Each hub of a robot's lower arm bolts flat against the output face of a reducer. The screws carry all the torque by friction; this part only makes the two concentric.
- Hub and reducer each have a bored recess, 42 mm across and 4 mm deep, facing each other.
- The two faces must close fully.
- While the screws go in, the part may bear some 250 N of hanging weight.
- Grease has to pass through its middle to a drain plug in the hub.
- It is fitted by hand and must come out again in service.
- Two per robot: 800 a year.

Two recesses of 4 mm leave 8 mm of depth. The ring is 7.5 mm long, so it can never hold the faces apart. Its outside is 41.98 mm: 0.02 mm of play lets it slide in by hand and still centres the hub closely. Both ends are chamfered by 0.5 mm to find the bores.

The bore is 34 mm, which leaves the way open for grease and a 4 mm wall. That is ample for 250 N.

C45 steel keeps its edges when the hub is hoisted on slightly askew; aluminium would bruise. The ring is turned from hollow bar, which saves drilling out the middle. It lives in grease and needs no coating.

CAD program (build123d, mm):

```python
"""Centring ring."""

from collections import namedtuple
from math import acos, cos, degrees, pi, radians, sin, tan
from build123d import *

X, Y, Z = Vector(1, 0, 0), Vector(0, 1, 0), Vector(0, 0, 1)


def facing(at, up):
    """The plane at a point that looks along `up`."""
    return Plane(at, x_dir=Y if abs(Vector(up).X) > 0.999 else X - Vector(up) * Vector(up).X, z_dir=up)


def polar(r, angle):
    return r * cos(radians(angle)), r * sin(radians(angle))


LEAD_IN = 0.5
WINDOW_R = 4.5
LAND_R = 10.5
BACKLASH = 0.04
PITCH = {3: 0.5, 4: 0.7, 5: 0.8, 6: 1, 8: 1.25, 10: 1.5, 12: 1.5, 16: 2, 20: 1.5, 25: 1.5, 32: 1.5}  # 12, 20, 25 and 32 are fine threads
CORD_GROOVE = (2.7, 1.6)
REGISTER, REGISTER_DEPTH = 42, 4  # diameter and depth of the recess in the hub, and of the one in the reducer's output face


def turned(profile, at=(0, 0, 0), up=Z):
    """A body of revolution from corners (radius, height, fillet)."""
    with BuildPart() as body:
        with BuildSketch(Plane.XZ) as section:
            Polygon(*[p[:2] for p in profile], align=None)
            for corner in (p for p in profile if len(p) > 2):
                fillet(section.vertices().sort_by_distance(corner[:2])[0], corner[2])
        revolve(axis=Axis.Z)
    return facing(at, up) * body.part.solid()


def tap_drill(d):
    return round(d - PITCH[d] + 0.01, 1)


def ream_drill(d):
    return round(d - 0.2, 1) if d < 13 else round(d) - 0.25


def drilled_depth(cut):
    return cut.depth + {"tap": 3 * PITCH.get(cut.d, 0), "tap through": 2 * PITCH.get(cut.d, 0), "ream": 2}.get(cut.kind, 0)


def cut_shape(cut):
    """What one machined feature takes away, below z = 0."""
    top = cut.rise + 0.5 * bool(cut.rise)
    if cut.kind in ("flat", "window", "keyway"):
        with BuildPart() as room:
            with BuildSketch(Plane.XY.offset(top)):
                if cut.kind == "keyway":
                    SlotOverall(*reversed(cut.d), rotation=90)
                else:
                    RectangleRounded(*cut.d, WINDOW_R if cut.kind == "window" else LAND_R)
            extrude(amount=-top - cut.depth)
        return room.part
    r, depth = cut.d / 2, drilled_depth(cut)
    if cut.kind == "groove":
        return turned([(r, 0), (r, -depth), (r + CORD_GROOVE[0], -depth), (r + CORD_GROOVE[0], 0)])
    if cut.kind == "seat":
        wall = [(r + LEAD_IN, 0), (r, -LEAD_IN), (r, -depth), (0, -depth)]
    elif cut.kind in ("tap", "ream"):
        core = tap_drill(cut.d) / 2 if cut.kind == "tap" else ream_drill(cut.d) / 2
        wall = [(r, top), (r, -cut.depth), (core, -cut.depth), (core, -depth), (0, -depth - core * tan(radians(20)))]
    else:
        wall = [(r, top), (r, -depth), (0, -depth - r * tan(radians({"drill": 20, "jig ream": 31}.get(cut.kind, 0))))]
    return turned([(0, top), *wall])


def machine(cuts):
    """Takes a table of machined features out of the part being built."""
    for cut in cuts.values():
        shape = cut_shape(cut)
        with Locations(*[facing(at, cut.up) for at in cut.at]):
            add(shape, mode=Mode.SUBTRACT)


def tip_d(gear):
    return gear.module * (gear.teeth + 2 + 2 * gear.shift)


def gear_face(gear):
    """Involute teeth of 20 degrees; they reach just past the turned blank."""
    m, angle = gear.module, radians(20)
    pitch = m * gear.teeth / 2
    base, root, tip = pitch * cos(angle), pitch + m * (gear.shift - 1.25), tip_d(gear) / 2 + 0.05
    half = (pi / 2 + 2 * gear.shift * tan(angle) - BACKLASH) / gear.teeth + tan(angle) - angle
    foot = max(base, root)
    flank = [(r, degrees(half - tan(acos(base / r)) + acos(base / r))) for r in (foot, (foot + tip) / 2, tip)]
    edges, pace = [], 360 / gear.teeth
    for k in range(gear.teeth):
        rising, falling, after = ([polar(r, pace * (k + gear.phase + step) + side * a) for r, a in [(root, flank[0][1]), *flank]] for step, side in ((0, -1), (0, 1), (1, -1)))
        edges += [Edge.make_three_point_arc(*rising[1:]), Edge.make_line(rising[3], falling[3]), Edge.make_three_point_arc(*falling[:0:-1]), Edge.make_line(falling[0], after[0])]
        if base > root:
            edges += [Edge.make_line(*rising[:2]), Edge.make_line(*falling[:2])]
    return Face(Wire(edges))


Turning = namedtuple("Turning", "outside bore threads", defaults=((), ()))


def steps(start, *lengths, chamfer=LEAD_IN):
    """Corners of cylinders (diameter, end) in a row, chamfered at both ends; a bore takes a negative chamfer."""
    points = [p for (d, end), begin in zip(lengths, (start, *(end for _, end in lengths))) for p in ((d, begin), (d, end))]
    points = [(d, z - 2 * LEAD_IN * (0 < after - d < 0.1)) for (d, z), (after, _) in zip(points, points[1:] + points[-1:])]  # a ramp leads onto a press fit
    (d0, z0), (d1, z1) = points[0], points[-1]
    return [(d0 - 2 * chamfer, z0), (d0, z0 + abs(chamfer)), *points[1:-1], (d1, z1 - abs(chamfer)), (d1 - 2 * chamfer, z1)]


def bore_steps(start, *lengths):
    return steps(start, *lengths, chamfer=-LEAD_IN)


CENTRING_RING = Turning(steps(0, (REGISTER - 0.02, 2 * REGISTER_DEPTH - 0.5)), bore_steps(0, (REGISTER - 8, 2 * REGISTER_DEPTH - 0.5)))
turning = CENTRING_RING
cuts = None
gear = None

with BuildPart() as piece:
    with BuildSketch(Plane.XZ):
        bore = turning.bore or [(0, turning.outside[0][1]), (0, turning.outside[-1][1])]
        Polygon(*[(d / 2, z) for d, z in (*turning.outside, *reversed(bore))], align=None)
    revolve(axis=Axis.Z)
    if gear:
        with BuildSketch(Plane.XY.offset(gear.start)):
            Circle(tip_d(gear) / 2 + 2)
            add(gear_face(gear), mode=Mode.SUBTRACT)
        extrude(amount=gear.end - gear.start, mode=Mode.SUBTRACT)
    machine(cuts or {})

result = piece.part
```
